- Front and side cover of a reception robot's base. It is also a bumper: it floats on rubber mounts, moves 8 mm and presses switches. 50 a year.
- Datum: x forward, y left, z up from the floor, in mm.
- The frame's foot stands in its top: x from -112 to 100, 164 wide in front, 146 behind. The cover must slide off forward past it.
- The torso's lower edge is at z 406.5.
- A rear cover meets it at x = -100; a lower band ends below it at z 104.
- Separate pieces are bonded inside it: a rail whose two forks take the front rubber mounts, and a lap along each rear edge for the rear cover's screws.
- A laser scanner looks forward at z 112, and needs a clear view to 150 each side.
- Inside: wheels 160 x 30 at (120, ±200), axle 80 up; a deck at z 223 to 229, reaching x 220 and y ±180.
- The robot passes 800 mm doorways.
- Expect shins, trolleys and daily wiping.

A large, thin, slightly flexible shell at 50 a year suits vacuum forming, here from 6 mm white ABS. The draw stretches the 0.26 m² of sheet inside the rim to about 0.58 m², which leaves 2.7 mm on average, near the 3 mm drawn; a 3 mm sheet would end at 1.4 mm. The shape is a rounded pyramid: 600 mm wide at the rim, 330 at the top before the shoulder is rounded, from z 106 to 404. Its walls lean 17 degrees or more and the shoulder has a 24 mm radius, so it leaves the tool easily in one piece.

The router does the rest. The front rim is cut as an arc of 1,040 mm radius, rising to z 126 in the middle. At 150 mm to the side it is still at 115, above the scanner's line.

The top opening runs out through the rear edge, so the cover slides forward round the frame's foot. It leaves 8 mm ahead of the foot for the bumper's travel. At the rear edge it is 169 mm wide, which passes the foot's 164.

The rear edge stops 0.15 mm short of the seam plane. A soft crease runs up each front corner.

The part in build123d (millimetres):

```python
"""Skirt."""

from functools import cache
from math import hypot
from build123d import *

WALL = 3
SEAM = 0.15
RIM_PLAN = [(272, 0), (265, 110), (240, 205), (198, 256), (129, 292), (40, 300), (-83, 271), (-172, 208), (-237, 108), (-259, 0)]
TOP_PLAN = [(178, 0), (175, 75), (162, 145), (137, 160), (99, 165), (35, 155), (-60, 137), (-136, 116), (-184, 68), (-197, 0)]
RIM_Z, SKIRT_TOP, SHOULDER_R = 106, 404, 24
CREASE, CREASE_W = 2, 12  # the point of the plans at which the front meets the side, and the blend to each side of it
TAIL_X = -100
BUMP_STROKE = 8
SLOT_TOP = 126
SLOT_R = 1040
FOOT = [(100, 82), (-112, 73)]
UP = (0, 0, 1)
CUT = Mode.SUBTRACT


def rounded(points, radii):
    """A polygon with a radius at each corner; 0 leaves it sharp."""
    with BuildSketch() as shape:
        Polygon(*points, align=None)
        for point, radius in zip(points, radii if isinstance(radii, (list, tuple)) else [radii] * len(points)):
            if radius > 0:
                fillet(vertices().sort_by_distance(point)[0], radius)
    return shape.sketch


def outline(half, radius):
    """A rounded polygon through half an outline and its mirror image."""
    return rounded(list(half) + [(x, -y) for x, y in half[::-1]], radius)


def block(x, y, z, mode=Mode.ADD):
    """A box between two values of each of x, y and z."""
    with Locations((sum(x) / 2, sum(y) / 2, sum(z) / 2)):
        Box(*(abs(b - a) for a, b in (x, y, z)), mode=mode)


def plan_points(half, z, inset=0.0, slopes=None):
    """A half plan and its mirror image, from the tail round to the tail; slopes says how each point moves with the height."""
    loop, slopes = ([Vector(x, y, 0) for x, y in row[::-1] + [(x, -y) for x, y in row[1:-1]]][::-1] for row in (half, slopes or [(0, 0)] * len(half)))
    inward = [Vector(UP).cross((loop[(k + 1) % len(loop)] - loop[k - 1]).normalized()) for k in range(len(loop))]
    return [p + Vector(0, 0, z) + way * inset * hypot(1, way.dot(slope)) for p, way, slope in zip(loop, inward, slopes)]


def between(low, high, share):
    return [(a + (c - a) * share, b + (d - b) * share) for (a, b), (c, d) in zip(low, high)]


def skirt_plan(z, inset=0.0):
    """A bowed front and a round back, with a soft crease where they meet."""
    height, nose = SKIRT_TOP - RIM_Z, len(RIM_PLAN) - 2
    slopes = [((c - a) / height, (d - b) / height) for (a, b), (c, d) in zip(RIM_PLAN, TOP_PLAN)]
    loop = plan_points(between(RIM_PLAN, TOP_PLAN, (z - RIM_Z) / height), z, inset, slopes)
    front, back = loop[nose - CREASE:nose + CREASE + 1], loop[nose + CREASE:] + loop[:nose - CREASE + 1]
    front, back = (Edge.make_spline(points, parameters=list(range(len(points)))) for points in (front, back))
    front, back = (edge.trim(CREASE_W / edge.length, 1 - CREASE_W / edge.length) for edge in (front, back))
    left, right = (Edge.make_spline([a @ 1, b @ 0], [a % 1, b % 0]) for a, b in ((front, back), (back, front)))
    return Face(Wire([front, left, back, right]))


@cache
def skirt_form(inset=0.0, foot=RIM_Z):
    with BuildPart() as form:
        loft([skirt_plan(foot, inset), skirt_plan(SKIRT_TOP - inset, inset)], ruled=True)
        fillet(faces().sort_by(Axis.Z)[-1].edges(), SHOULDER_R - inset)
    return form.part


def waist_opening():
    return outline([(FOOT[0][0] + BUMP_STROKE, FOOT[0][1] + BUMP_STROKE), (FOOT[1][0] - BUMP_STROKE, FOOT[0][1] + 2)], 12)


@cache
def make_skirt():
    """With the tail cover it floats on four rubber bobbins as the upper bumper. It slides off forward, round the frame's foot."""
    with BuildPart() as part:
        add(skirt_form())
        add(skirt_form(WALL, RIM_Z - 1), mode=CUT)
        with BuildSketch(Plane.YZ.offset(150)):
            with Locations((0, SLOT_TOP - SLOT_R)):
                Circle(SLOT_R)
        extrude(amount=200, mode=CUT)
        block((-300, TAIL_X + SEAM), (-300, 300), (0, 500), CUT)
        extrude(Plane.XY.offset(SKIRT_TOP) * waist_opening(), amount=2 * WALL, both=True, mode=CUT)
    return part.part


result = make_skirt()
```
